A small gearmotor sits on top of an upright tube and turns a hoeing knife through it. I need the piece that joins motor to tube, 120 a year.

Datum: the tube's axis, at its top end, where the motor's face also lies.
- Tube: steel, 25 mm outside.
- Motor: 66 mm across, 1.1 kg; four M5 threads, 12 deep, on a 56 mm circle, on the x and y axes. Screws come from below.
- Two upright steel fins, 8 mm thick, run along the tube with their inner faces at x = ±12.5. They support this piece from below, from y = 4 to -34, then rise in front of the motor from y = -34.

The motor's torque is 14 N m, 35 at peak. Soil loads go from the tube straight into the fins. Expect mud and rain.

All this piece does is hold a light motor square to the tube and take 35 N m. That puts 35 / (4 x 0.028) = 313 N on each screw, so size follows from the screws and the welds.

It is a plain disc of S235, turned from bar, parted off and drilled. The steel welds readily to the tube and the fins.

At 68 mm across it just fits behind the fins' uprights, covers the motor's face and leaves metal outside the screw heads. It is 8 mm thick, so an M5 x 16 screw reaches 8 mm into the motor without touching the bottom of its thread.

The centre hole is 25.25 mm, a sliding fit that lets the disc be set flush with the tube's end before welding. The four 5.5 mm screw holes lie on the axes, where the heads clear both fins.

The model, in CadQuery:

```python
"""Knife holder. The motor's plate, round the top of the sleeve.

Its underside is z = 0 here; the brief's datum, the tube's top end and the motor's face, is at z = 8.
"""

import cadquery as cq

CLEAR = {3: 3.4, 4: 4.5, 5: 5.5, 6: 6.6, 8: 9, 10: 11, 12: 13.5}
SLEEVE = (25, 5)
HOLDER = (68, 8)
KNIFE_MOTOR_CIRCLE = 56

SLEEVE_HOLE = SLEEVE[0] + 0.25

result = (
    cq.Workplane("XY")
    .circle(HOLDER[0] / 2)
    .circle(SLEEVE_HOLE / 2)
    .extrude(HOLDER[1])
    .faces(">Z")
    .workplane(origin=(0, 0, HOLDER[1]))
    .polarArray(KNIFE_MOTOR_CIRCLE / 2, 0, 360, 4)
    .hole(CLEAR[5])
)
```
